- The outer upright wall of the box beam along each side of a rail cart. Two per cart, 40 a year.
- Datum: the cart's mid-length, and the level of the wheel flange tips.
- Stands on the beam's sole plate at 255 mm, reaches the deck's underside at 512, and runs between end skirts 2,418 mm apart.
- Wheels support the beam at ±800 mm. Worst bending is 8.6 kN m at mid-length. The inner wall is cut away along part of the beam, so don't count on it.
- Three 42.4 mm conduits cross each beam at -60, 22 and 198 mm, height 428.
- On one side of the cart only, a control box bolts on with M8 at ±365 mm, heights 286 and 446. Two pull cables pass there at -900 and +560 mm, height 335, in grommets for 22.5 mm holes.

The full 257 mm between sole and deck goes into the web's height, because bending strength grows with its square. At 10 mm thick, a plain web has a section modulus of 110 cm³. A 43 mm conduit hole near mid-length brings it to about 95 cm³, and 8.6 kN m then gives 91 MPa. S235 is enough.

It is a flat rectangle with holes, so it is laser-cut and welded in, and the four M8 threads are tapped. The conduit holes are 0.6 mm over the tube, so that it slides in. The tube is welded to the inner wall only: the control box lies flat on this web, and its 46 mm holes leave under 2 mm round the tube, too little for a weld.

Only one side needs the box threads and cable holes. I put them in both webs all the same: the shop then cuts forty equal pieces and cannot fit the wrong one. The extra holes are small and cost little strength.

The part in build123d (millimetres):

```python
"""Outer web."""

from build123d import *

SIDES = (-1, 1)
PANEL_HOLE = 22.5
DECK_L = 2450
DECK_Z = 520
DECK_T = 8
UNDER_DECK = DECK_Z - DECK_T
LIP = 10
SKIRT_T = 6
END_X = DECK_L / 2 - LIP
INNER_L = 2 * (END_X - SKIRT_T)
PULL_X, PULL_Z = (-900, 560), 335  # holes for the two pull cables: emergency lowering, and brake release
LIFT_X = -715
PIT_L = 980
PIT_WALL_X = LIFT_X + PIT_L / 2
FLANGE_D = 290
AXLE_Z = FLANGE_D / 2
HOUSING_H = 75
SHIM_T = 2
WEB_T = 10
SOLE_T = 8
PAD = (270, 70, 25)
PAD_Z = AXLE_Z + HOUSING_H + SHIM_T
SOLE_Z = PAD_Z + PAD[2]
WEB_Z = SOLE_Z + SOLE_T
WEB_H = UNDER_DECK - WEB_Z
CROSS = (100, 200, 8)
CROSS_X = (395, 1090)
BAY_X0, BAY_X1 = PIT_WALL_X + CROSS[0], CROSS_X[0] - CROSS[0] / 2
BAY_X = (BAY_X0 + BAY_X1) / 2
CONDUIT_HOLE = 43
BATTERY_X = 88
CONDUIT_X = (-60, BAY_X - BATTERY_X, BAY_X + BATTERY_X)
CONDUIT_Z = 428
BOX_Z = 366
BOX_SCREWS = (730, 160)


def holes(d, *points):
    """Round holes in the current sketch."""
    with Locations(*points):
        Circle(d / 2, mode=Mode.SUBTRACT)


def corners(x, y):
    return [(i * x / 2, j * y / 2) for i in SIDES for j in SIDES]


with BuildPart() as p:
    with BuildSketch():
        with Locations((0, WEB_Z + WEB_H / 2)):
            Rectangle(INNER_L, WEB_H)
        holes(CONDUIT_HOLE, *[(x, CONDUIT_Z) for x in CONDUIT_X])
        holes(8, *[(x, BOX_Z + z) for x, z in corners(*BOX_SCREWS)])
        holes(PANEL_HOLE, *[(x, PULL_Z) for x in PULL_X])
    extrude(amount=WEB_T)

result = p.part
```
